- Fixed pivot on the undriven side of a tilting camera ball; the camera's lead runs through it.
- Datum: seat on the outer face of the yoke's cheek; z inward along the tilt axis.
- Cheek: printed nylon, 6 thick, bore 17.3, with four pilot holes for 2.2 tapping screws on a 23 circle.
- Gap between cheek and ball: 1.
- Bearing in the ball: 6802 (15 × 24 × 5), from z 7 to z 12.
- A stop screw with a 5.5 head stands 20 from the axis.
- Lead: three cores of 0.8, which twist as the ball tilts through 120°.
- Load: about 15 N across the axis in a hard landing.
- 60 a year.

A bearing's inner ring wants a true, hard seat that printed nylon can't give, so this pivot is turned from 6061. Journal, pilot and flange face are cut in one chucking, which keeps the bearing square to its seat.

The flange, 29 mm across and 2 mm thick, lies on the cheek and clears the stop screw's head. Its four 2.5 mm holes have 1.75 mm of metal outside them, and clear the pilot by as much. A 17 mm pilot stands in the cheek's bore with 0.3 mm of play, which lets the pivot line up with the bearing before its screws are tightened, and ends at z 7 in a shoulder for the inner ring. The journal is 5 mm long like the bearing, with a chamfered end to start it. It is 14.99 mm, a sliding fit, which is enough for an inner ring that stands still under its load. A press fit at 15.01 mm would take some 300 N; but the pivot goes in from outside the cheek, with the bearing already in the ball, so that push would pass through the bearing's balls and into the tilt motor.

A 9 mm bore leaves the three cores loose, so they twist over a length. Both ends of the bore are rounded to 0.5 mm, since the cores would chafe on square edges as the ball tilts. The wall under the bearing is still 3 mm, ample for 15 N.

CAD program (build123d, mm):

```python
"""Trunnion. Carries the ball's bearing and passes the camera lead; z runs inward from the flange"""

import math
from build123d import *

BEARING_W = 5
PLATE_T = 2
BALL_HALF = 38
TRUNNION_CIRCLE = 23
BEARING_BORE = 15
TRUNNION_PILOT = 17
TRUNNION_FLANGE = 29
TRUNNION_BORE = 9
TRUNNION_Y = 45


def circle_of(d, count=4, first=45):
    return [(d / 2 * math.cos(math.radians(first + 360 * k / count)), d / 2 * math.sin(math.radians(first + 360 * k / count))) for k in range(count)]


def turned(*points):
    """Half of a round piece's section, from its radii and heights."""
    return Plane.XZ * Face(Wire.make_polygon(points))


TRUNNION_STEP = TRUNNION_Y - BALL_HALF

journal, end = BEARING_BORE / 2 - 0.005, TRUNNION_STEP + BEARING_W  # the journal slides into the bearing
with BuildPart() as trunnion:
    revolve(turned((TRUNNION_BORE / 2, -PLATE_T), (TRUNNION_FLANGE / 2, -PLATE_T), (TRUNNION_FLANGE / 2, 0), (TRUNNION_PILOT / 2, 0),
                   (TRUNNION_PILOT / 2, TRUNNION_STEP), (journal, TRUNNION_STEP), (journal, end - 0.4), (journal - 0.4, end), (TRUNNION_BORE / 2, end)), Axis.Z)
    fillet(trunnion.edges().filter_by(GeomType.CIRCLE).filter_by(lambda edge: edge.radius < TRUNNION_BORE / 2 + 0.1), 0.5)  # spares the lead at both ends of the bore
    with Locations(*circle_of(TRUNNION_CIRCLE)):
        Hole(1.25)

result = trunnion.part
```
